Ten a year are needed of the piece that ties a flexed prosthetic socket to a standard four-hole receiver. One shape must serve right and left legs.

Datum: the centre of the underside; "behind" is toward the wearer's back.

- Below: a 48 mm square receiver, with M6 screws on a 36 mm square that reach 6 mm above the datum. A pyramid tip needs an 18 mm recess, 1.5 mm deep.
- Above: four steel spacers, 8 mm across, stand 10 mm to each side and 10 mm ahead and behind. Their feet are at 7 mm. M5 countersunk screws pass through them from below into steel bars and must stay re-tightenable.
- The socket's round end hangs over it: 6 mm above the datum at 24 mm ahead, 8.5 at 12 ahead, 11 at the centre, 18 at 17 behind. A bonded plastic wedge fills the gap.
- Load: 770 N down and 100 N m fore and aft.

The spacers must stand on metal and the M6 screws need threads, so I mill one solid piece from stainless 304. Its outline is the receiver's 48 mm square, with R7 corners.

The front half is 7 mm thick. From 2.7 mm behind the centre the top rises at 32° to about 20 mm, following the socket's end, and gives the wedge a slope to bear on. The front edge is bevelled to stay under the socket. Two flat seats of 8.2 mm are sunk into the ramp, so that the rear spacers also stand at 7 mm.

If the spacers alone take the moment, each M5 sees 100 / (2 × 0.020) = 2.5 kN. A stainless M5 yields at about 6.4 kN. Their heads lie 1.5 mm below the face, so the receiver sits flat, and a straight key reaches them once it is off. The front M6 threads run through the plate; the rear ones end inside the ramp.

The part in CadQuery (millimetres):

```python
"""Anchor plate."""

import math
import cadquery as cq

METRIC = {2: (0.4, 1.6, 2.4), 2.5: (0.45, 2.05, 2.9), 3: (0.5, 2.5, 3.4), 4: (0.7, 3.3, 4.5), 5: (0.8, 4.2, 5.5), 6: (1, 5, 6.6), 8: (1.25, 6.8, 9), 10: (1.5, 8.5, 11)}
FOUR_HOLE = 36
FOUR_HOLE_W = 48
FOUR_HOLE_R = 7
ANCHOR_T = 7
ANCHOR_RECESS = (18, 1.5)
ANCHOR_TAP = 9.5
ANCHOR_X, ANCHOR_ROWS = 10, {"Front": (-10, 15, 25), "Rear": (10, 25, 35)}  # four M5 from below: each pair's y, and the lengths of its sleeves and screws
ANCHOR_SLEEVE = (5.2, 8)
ANCHOR_PLAY = 0.2
ANCHOR_SINK_D, ANCHOR_SUNK = 11.2, 1.5  # the heads lie this far under the plate's face
ANCHOR_RAMP, ANCHOR_BEVEL = (2.7, 32), (6, 1.5)  # where the ramp starts, and its slope; the front edge clears the socket's end


def drilled_depth(d, depth):
    return depth + 1.6 * METRIC[d][0]


def tapped(body, points, d, depth):
    """A blind thread, with the drilled hole under it."""
    return (
        body.pushPoints(points).hole(d, depth)
        .pushPoints(points).hole(METRIC[d][1], drilled_depth(d, depth))
    )


def anchor_axes(*rows):
    """Where the socket's screws pass the anchor plate's underside."""
    return [(x, ANCHOR_ROWS[row][0]) for row in rows or ANCHOR_ROWS for x in (-ANCHOR_X, ANCHOR_X)]


def anchor_block():
    """A four-hole plate whose back rises in a ramp under the socket's round end."""
    (foot, lean), back = ANCHOR_RAMP, FOUR_HOLE_W / 2 + 1
    rise = math.tan(math.radians(lean))
    outline = (
        cq.Workplane("XY")
        .rect(FOUR_HOLE_W, FOUR_HOLE_W)
        .extrude(FOUR_HOLE_W)
        .edges("|Z")
        .fillet(FOUR_HOLE_R)
    )
    return (
        cq.Workplane("YZ")
        .polyline([(-back, 0), (back, 0), (back, ANCHOR_T + (back - foot) * rise), (foot, ANCHOR_T),
                   (ANCHOR_BEVEL[0] - back, ANCHOR_T), (-back, ANCHOR_T - ANCHOR_BEVEL[1])])
        .close()
        .extrude(back, both=True)
        .edges(cq.selectors.NearestToPointSelector((0, foot, ANCHOR_T)))
        .fillet(3)
        .intersect(outline)
    )


corners = [(x, y) for x in (-FOUR_HOLE / 2, FOUR_HOLE / 2) for y in (-FOUR_HOLE / 2, FOUR_HOLE / 2)]

plate = anchor_block().faces("<Z").workplane(origin=(0, 0, 0)).hole(*ANCHOR_RECESS)
plate = tapped(plate, corners, 6, ANCHOR_TAP)
plate = plate.pushPoints(anchor_axes()).cskHole(
    METRIC[5][2], ANCHOR_SINK_D + 2 * ANCHOR_SUNK, 90, depth=ANCHOR_T
)

sleeves = (
    cq.Workplane("XY", origin=(0, 0, ANCHOR_T))
    .pushPoints(anchor_axes("Rear"))
    .circle((ANCHOR_SLEEVE[1] + ANCHOR_PLAY) / 2)
    .extrude(FOUR_HOLE_W)
)

result = plate.cut(sleeves)
```
